- Takes the pull of a robot's cable hose into the arm's casting, so that sheet covers stay unloaded.
- Datum: arm centre line across (y), arm underside for height (z).
- Stands on two pads at z 105, with vertical M6 threads at y ±54.
- Holds a steel plate by two M6 screws at y ±38, z 220; the hose pulls on that plate at z 281 with up to 200 N, along the arm.
- Two earth wires end here, M4 at y ±38, z 131; the bracket must conduct to the casting.
- Motor leads up to 6 mm pass on both sides of the middle, from z 137 to 208; two of them are tied to the bracket at z 192.
- The casting's walls stand at y ±65 up to z 134, on both sides of the foot. Covers stand at y ±73, and their screws reach in to ±67.
- 300 a year, indoors.

Fixings are wide at foot and head, but leads must pass between, so the bracket is a flat plate with a narrow waist. It is milled from 16 mm 6061 and left bare, since a coating would block the earth path.

The foot is 122 wide and 32 high. The M6 screws run down through it, with 4.7 mm of wall on either side. The waist is 36 wide. At its root, 144 mm below the hose, 200 N make 28.8 N m: on 36 × 16² / 6 that is 19 MPa. At the foot, 35 N m over half the thickness, 8 mm, puts 2.2 kN on each screw.

Two 6 mm holes at z 192 let a cable tie hold each lead to the waist's edge. The corners there have 7 mm radii. The head widens to 92 for the plate's threads.

The part in CadQuery (millimetres):

```python
"""Harness bracket. It stands on the casting and carries the gland plate, so that no cover takes the hose's pull."""

from math import radians, tan
import cadquery as cq

PITCH = {3: 0.5, 4: 0.7, 5: 0.8, 6: 1, 8: 1.25, 10: 1.5, 12: 1.75, 36: 1.5}  # coarse, but for M36
TAP_DRILL = {3: 2.5, 4: 3.3, 5: 4.2, 6: 5, 8: 6.8, 10: 8.5, 12: 10.2, 36: 34.5}
CLEARANCE = {3: 3.4, 4: 4.5, 5: 5.5, 6: 6.6, 8: 9, 10: 11, 16: 18}
DRILL_POINT = 140
PILLAR_Y = 54
HARNESS_T, HARNESS_Z, HARNESS_R, HARNESS_EARTH = 16, 105, 7, (38, 131)
HARNESS_FOOT, HARNESS_WAIST, HARNESS_HEAD = (122, 137), (36, 208), (92, 232)  # width, and height of the top
GLAND_SCREWS = (38, 220)
TIE_HOLE = (6, 7)
TIE_Z = 192


def pilot_of(size, depth):
    """The drill that goes first, and how deep its full diameter reaches."""
    return TAP_DRILL[size], depth + 3 * PITCH[size]


def tapped(size, depth):
    """A blind tapped hole, with its mouth at the origin."""
    r, (d, deep) = size / 2, pilot_of(size, depth)
    tip = -deep - d / 2 / tan(radians(DRILL_POINT / 2))
    return (
        cq.Workplane("XZ")
        .polyline([(0, 0), (r, 0), (r, -depth), (d / 2, -depth), (d / 2, -deep), (0, tip)])
        .close()
        .revolve(360, (0, 0, 0), (0, 1, 0))
    )


def both_sides(x, y):
    return [(side * x, y) for side in (-1, 1)]


def harness_plan():
    """Lies flat: x across the arm (the brief's y), y the height over the arm's underside (the brief's z)."""
    steps = [HARNESS_FOOT, HARNESS_WAIST, HARNESS_HEAD]
    bottoms = (HARNESS_Z, HARNESS_FOOT[1], HARNESS_WAIST[1])
    flank = [(width / 2, z) for (width, top), bottom in zip(steps, bottoms) for z in (bottom, top)]
    return cq.Workplane("XY").polyline(flank + [(-x, y) for x, y in flank[::-1]]).close()


part = harness_plan().extrude(HARNESS_T)
part = part.edges("|Z").filter(lambda e: abs(e.Center().x) > HARNESS_WAIST[0] / 2 + 1).fillet(1)
part = part.edges("|Z").filter(lambda e: abs(e.Center().x) < HARNESS_WAIST[0] / 2 + 1).fillet(HARNESS_R)

# pillar screws, up through the foot
part = (
    part.faces("<Y").workplane(origin=(0, 0, HARNESS_T / 2))
    .pushPoints(both_sides(PILLAR_Y, 0))
    .hole(CLEARANCE[6])
)

# gland screws, M6 right through
part = (
    part.faces(">Z").workplane(origin=(0, 0, 0))
    .pushPoints(both_sides(*GLAND_SCREWS))
    .hole(6)
)

# earth screws, M4
for x, y in both_sides(*HARNESS_EARTH):
    part = part.cut(tapped(4, 8).translate((x, y, HARNESS_T)))

# tie holes
part = (
    part.faces(">Z").workplane(origin=(0, 0, 0))
    .pushPoints(both_sides(TIE_HOLE[1], TIE_Z))
    .hole(TIE_HOLE[0])
)

result = part
```
